Design the outer arm of a hand-guided manipulator. It starts in a steel socket of 90.2 mm bore. The socket's centre line crosses the elbow's upright axis at our datum point and falls outward at 15 degrees. Its shoulder is 340 mm from the datum along that line, and its mouth is at 420 mm. The arm ends upright on the top face of a level flange, 1,440 mm out and 923 mm below the datum.

Below the flange hang a tool and its load, 65 kg together, with their centre up to 0.2 m off the flange's axis. A worker may also push the tool's handle with 200 N, 1.97 m below the socket's mouth. One 8 mm and three 4 mm air hoses run inside and must come out in two places within 150 mm above the flange, without kinks or sharp edges. It is for indoor use, painted, 150 a year.

Hoses inside and loads from every side call for a round tube. The start falls at 15 degrees and the end is upright, so a single bend of 75 degrees joins them, with no mitre weld in the middle. I use S235 tube of 88.9 × 2.6 mm, which slips into the 90.2 mm socket even when it is 1% oversize.

The bend has a radius of 560 mm, over six diameters, so the hoses follow it easily. It leaves about 720 mm straight at the socket and 107 mm above the flange.

At the socket's mouth the weight gives about 860 Nm with the tube's own share, and the push 200 × 1.97 = 394 Nm. Together that is 1,254,000 / 14,800 = 85 MPa, little over a third of the yield strength. Two 20 mm holes for grommets, 106 mm above the tube's end and 135 degrees apart, let the large hose and the three small ones out separately.

CAD program (build123d, mm):

```python
"""Forearm. x points outward and z up; the datum lies on the z axis at FORE_Z, 395 above the program's origin.

PIVOT_Z and TOOL_Z are the heights of that origin and of the flange's underside above the floor.
"""

from functools import cache
from math import cos, radians, sin, tan
from build123d import *

PIVOT_Z = 2730
FOREARM_REACH = 1440
FORE_Z, FORE_SLOPE, FORE_R, FORE_D, FORE_WALL, FORE_START = 395, 15, 560, 88.9, 2.6, 340
TOOL_Z = 2190
TOOL_FLANGE_T = 12
FORE_HOSE_HOLE, FORE_HOSE_Z, FORE_HOSE_ANGLES = 20, 118, (135, 0)  # above the flange's underside
DOWNWARD = (Align.CENTER, Align.CENTER, Align.MAX)
ALONG = Rot(0, 90, 0)


def radial(angle, r, z):
    """A place on a round face, with z pointing out and x down."""
    return Rot(0, 0, angle) * Pos(r, 0, z) * ALONG


def sink(places, d, depth):
    with Locations(*places):
        Cylinder(d / 2, depth, align=DOWNWARD, mode=Mode.SUBTRACT)


FORE_CORNER = (FOREARM_REACH, 0, FORE_Z - FOREARM_REACH * tan(radians(FORE_SLOPE)))
FORE_FIRST = (FORE_START * cos(radians(FORE_SLOPE)), 0, FORE_Z - FORE_START * sin(radians(FORE_SLOPE)))
FORE_LAST = (FOREARM_REACH, 0, TOOL_Z - PIVOT_Z + TOOL_FLANGE_T)
FORE_HOSE_HOLES = [Pos(FOREARM_REACH, 0, TOOL_Z - PIVOT_Z) * radial(a, FORE_D / 2, FORE_HOSE_Z) for a in FORE_HOSE_ANGLES]


@cache
def make_forearm():
    with BuildPart() as p:
        with BuildLine() as path:
            FilletPolyline(FORE_FIRST, FORE_CORNER, FORE_LAST, radius=FORE_R)
        with BuildSketch(Plane(FORE_FIRST, z_dir=Vector(FORE_CORNER) - Vector(FORE_FIRST))):
            Circle(FORE_D / 2)
            Circle(FORE_D / 2 - FORE_WALL, mode=Mode.SUBTRACT)
        sweep(path=path.line)
        sink(FORE_HOSE_HOLES, FORE_HOSE_HOLE, 12)
    return p.part


result = make_forearm()
```
